A toy robot's boot hides a closed gearbox, and this is its main half; two per robot make 200,000 a year. From the wheel axle (3 mm, 14 mm above the floor) the centres lie in one line, which rises by 11° toward the toe: 2 × 16 mm steel gear pins at 12.1 and 23.45 mm and the motor at 33.55 mm, which is 20.1 mm across, 15.1 over its flats and 25 long, with a 10 mm rear boss. Three gear layers fill 12 mm in front of the motor's face, the last a wheel 20.8 mm across on the axle, and a lid closes them; on the same line the boot offers a 5.6 mm post 21 mm behind the axle and 4.25 mm sockets on both sides 49.5 mm ahead, the sole's underside lies 2 mm above the floor, and a stalled motor puts 0.17 N m on the axle, which also carries up to half of the robot's 1.1 kg.

One moulding should fix the centre distances as far as it can, because gears of this size forgive little error. So the motor's pocket, both pin seats and the axle's bearing are all in this half, in ABS, with a 1.5 mm floor.

The gear room is 12 mm deep and drafted toward the lid. Round the axle the case swells to 24 mm. That clears the last wheel and brings the case down to 14 − 12 = 2 mm above the floor, flush with the sole.

The motor slides in from the gear side and is keyed by one flat. Its pocket widens toward the gears for draft, so a collar on the lid centres the motor's nose. The gear pins stand in blind holes, so the lid can trap them without any clips. Behind the floor both pin seats narrow toward their ends, from 4.3 mm at the floor to 4.2 mm. A single taper from the gears to the far end would widen there by 0.7° over 3.1 mm, and so catch in the mould by 0.04 mm all round.

The rear ear slips over the boot's post, and the front ear has a peg on each side for the sockets. Over that 70.5 mm span, 0.17 N m gives 2.4 N at each end, and half the robot's weight, 5.4 N, adds at most 5.4 × 49.5 / 70.5 = 3.8 N at the rear. That is only 6.2 N, so no further screws into the boot are needed. Two screws hold the lid.

The model, in FreeCAD:

```python
"""Foot case. Z = 0 is the motor's face, the axle runs through the origin. X runs ahead along the line of centres, and Z along the axle toward the lid."""

import math
import FreeCAD as App
import Part
from FreeCAD import Vector

THIN_WALL = 1.5
RIB_DRAFT = 0.6
PIN_DRAFT = 0.7
COVE = 0.7
FAR = 60  # beyond the case's ends
BOSS_D = 5.4
SMALL_PILOT_D = 1.75
MODULE, GEAR_PLAY, PIN_D = 0.5, 0.1, 2
LEVEL = 3
GEAR_GAP = 0.15
MOTOR_PINION, PINION = 8, 10
FIRST_WHEEL = 32
FOOT_WHEEL = 35
MOTOR_D = 20.1
MOTOR_FLATS = 15.1
MOTOR_LENGTH = 25
MOTOR_TAIL = (10, 2.3)
MOTOR_EDGE = 0.5
FOOT_PIN_FLOOR = -3.6
FIRST_LEVEL = 2.4  # of the first wheel over the motor's face
AXLE = (3, 50)
AXLE_PINION, AXLE_WHEEL = 8, 40  # the last stage of 70:1, for 0.3 m/s on a level floor
AXLE_BOX_D = 24
FOOT_BOX_Z = 2.5
FOOT_BOX_DEPTH = 12
FOOT_BOX_R = 11
FOOT_BOX_EARS, FOOT_BOX_SCREWS = (-21, 49.5), [(27, -12.6), (27, 12.6)]
FOOT_BOX_PEG = (4.1, 3)  # the rear ear sits on a screw's boss, and the front one has a peg in a socket of each boot half


def tan(degrees):
    return math.tan(math.radians(degrees))


def oblong(x0, x1, y0, y1):
    return [(x0, y0), (x1, y0), (x1, y1), (x0, y1)]


def prism(points, z0, z1, draft=0):
    """An oblong drawn from z0 to z1, narrowing by its draft on the way."""
    xs, ys = sorted(p[0] for p in points), sorted(p[1] for p in points)
    wires = []
    for z, loss in ((z0, 0), (z1, abs(z1 - z0) * tan(draft))):
        corners = [Vector(x, y, z) for x, y in oblong(xs[0] + loss, xs[-1] - loss, ys[0] + loss, ys[-1] - loss)]
        wires.append(Part.makePolygon(corners + corners[:1]))
    return Part.makeLoft(wires, True, True)


def post(at, d, z0, z1, draft=0):
    """A round post or pin along Z, d across at z0, narrowing by its draft toward z1."""
    (low, r_low), (high, r_high) = sorted([(z0, d / 2), (z1, d / 2 - abs(z1 - z0) * tan(draft))])
    base = Vector(*at, low)
    if draft:
        solid = Part.makeCone(r_low, r_high, high - low, base)
    else:
        solid = Part.makeCylinder(d / 2, high - low, base)
    return solid.rotated(base, Vector(0, 0, 1), 37)


def level(shape, z):
    """The edges that lie at that height."""
    return [edge for edge in shape.Edges if all(abs(p.z - z) < 1e-3 for p in edge.discretize(4))]


def coved(room, floor, radius=COVE):
    """A pocket with its floor's edges rounded, so that the walls meet without a notch."""
    return room.makeFillet(radius, level(room, floor))


def small_pilot(at, mouth, floor):
    return post(at, SMALL_PILOT_D + 0.05, mouth, floor, 0.5)


def barrel(at, d, z0, z1, parting):
    return post(at, d, parting, z0, RIB_DRAFT).fuse(post(at, d, parting, z1, RIB_DRAFT))


def mesh_distance(a, b):
    return MODULE * (a + b) / 2 + GEAR_PLAY


def pin_seats(pins, z_of):
    """z_of gives the heights of a seat's root and tip."""
    return [post(at, 4.1, *z_of(k)[::-1], -PIN_DRAFT) for k, at in enumerate(pins)]


def pin_holes(pins, floor, way=1):
    """Blind holes: a gear's pin is caught between the case's floor and the lid's."""
    return [post(at, PIN_D + 0.02, floor, floor + way * 20, -RIB_DRAFT) for at in pins]


def motor_pocket(grow=0):
    """Takes a 130 motor from its face at Z = 0, keyed by the flat toward -X."""
    end = -MOTOR_LENGTH - 0.1 - grow
    d, flat = MOTOR_D + 0.7 + 2 * grow, MOTOR_FLATS / 2 + 0.36 + grow
    can = post((0, 0), d, 0.01 - 0.5 * bool(grow), end, PIN_DRAFT)
    can = can.rotated(Vector(0, 0, 0), Vector(0, 0, 1), 143)  # the seam goes where the flat cuts it off
    pocket = can.common(prism(oblong(-flat, 20, -20, 20), 0.01, end, draft=PIN_DRAFT)).Solids[0]
    return pocket.makeFillet(MOTOR_EDGE + grow, level(pocket, end))


def motor_windows():
    """For the rear boss, and for the leads."""
    return post((0, 0), MOTOR_TAIL[0] + 0.1, -20, -30).fuse(prism(oblong(4, 8.8, -2.5, 2.5), -20, -30))


AXLE_MESH = mesh_distance(AXLE_PINION, AXLE_WHEEL)
FOOT_PINS = [(AXLE_MESH + mesh_distance(PINION, FOOT_WHEEL), 0), (AXLE_MESH, 0)]
FOOT_MOTOR = (FOOT_PINS[0][0] + mesh_distance(MOTOR_PINION, FIRST_WHEEL), 0)


def rounded_wire(r, z):
    """The foot box's outline at that height, with corners of radius r."""
    x0, x1 = -0.5, FOOT_MOTOR[0] + 1.5
    centres = [(x1, 0.5), (x0, 0.5), (x0, -0.5), (x1, -0.5)]
    arcs = [Part.makeCircle(r, Vector(x, y, z), Vector(0, 0, 1), 90 * k, 90 * k + 90) for k, (x, y) in enumerate(centres)]
    edges = []
    for k, arc in enumerate(arcs):
        following = arcs[(k + 1) % 4]
        edges += [arc, Part.makeLine(arc.Vertexes[-1].Point, following.Vertexes[0].Point)]
    return Part.Wire(edges)


def foot_box_outline(z0, z1, grow, draft):
    r = FOOT_BOX_R + grow - 0.5
    loss = abs(z1 - z0) * tan(draft or 1)
    return Part.makeLoft([rounded_wire(r, z0), rounded_wire(r - loss, z1)], True, True)


motor_at = Vector(*FOOT_MOTOR, 0)

part = foot_box_outline(0, FOOT_BOX_DEPTH, 0, RIB_DRAFT)
part = part.multiFuse([foot_box_outline(0, -THIN_WALL, 0, 0), barrel(FOOT_MOTOR, MOTOR_D + 3.5, -THIN_WALL, FOOT_BOX_DEPTH, 0)]).removeSplitter()
part = part.fuse(barrel((0, 0), AXLE_BOX_D, -THIN_WALL, FOOT_BOX_DEPTH, 0)).removeSplitter()
part = part.multiFuse([motor_pocket(1.3).translated(motor_at), post((0, 0), 6.5, 0, -FOOT_BOX_Z - 8, 0.5),
                       *(barrel(at, 5, -THIN_WALL, FOOT_BOX_DEPTH, 0) for at in FOOT_BOX_SCREWS)]).removeSplitter()
# behind the floor the pin seats narrow the other way, to leave the mould
part = part.multiFuse([post(at, 4.3, 0, FOOT_PIN_FLOOR - 1, PIN_DRAFT) for at in FOOT_PINS]).removeSplitter()
for x, root in zip(FOOT_BOX_EARS, (-8, FOOT_MOTOR[0] + 8)):
    part = part.multiFuse([post((x, 0), 9.4, 0, -FOOT_BOX_Z, 2), prism(oblong(x, root, -4.5, 4.5), 0, -FOOT_BOX_Z, draft=2)]).removeSplitter()
part = part.fuse(post((FOOT_BOX_EARS[1], 0), FOOT_BOX_PEG[0], FOOT_BOX_PEG[1], -FOOT_BOX_Z - FOOT_BOX_PEG[1])).removeSplitter()

part = part.cut([coved(foot_box_outline(0, FOOT_BOX_DEPTH, -1.2, -RIB_DRAFT), 0),
                 post(FOOT_MOTOR, MOTOR_D + 0.8, 0, FOOT_BOX_DEPTH, -PIN_DRAFT)]).removeSplitter()
part = part.cut(coved(post((0, 0), AXLE_BOX_D - 2.4, 0, FOOT_BOX_DEPTH, -RIB_DRAFT), 0)).removeSplitter()
part = part.multiFuse([*pin_seats(FOOT_PINS, lambda k: (-1, FIRST_LEVEL + k * LEVEL - GEAR_GAP)),
                       post((0, 0), 6.5, 0, FIRST_LEVEL + LEVEL - 0.5, 0.5)]).removeSplitter()
part = part.cut([motor_pocket().translated(motor_at), motor_windows().translated(motor_at),
                 post((0, 0), AXLE[0] + 0.15, -FOOT_BOX_Z - 9, FAR, -0.5), *pin_holes(FOOT_PINS, FOOT_PIN_FLOOR),
                 post((FOOT_BOX_EARS[0], 0), BOSS_D + 0.4, -FAR, FAR),
                 *(post((FOOT_BOX_EARS[1], 0), 1.8, -0.7, end, -PIN_DRAFT) for end in (-FAR, FAR)),
                 *(small_pilot(at, FOOT_BOX_DEPTH, 0) for at in FOOT_BOX_SCREWS)]).removeSplitter()

result = part
Part.show(result)
```
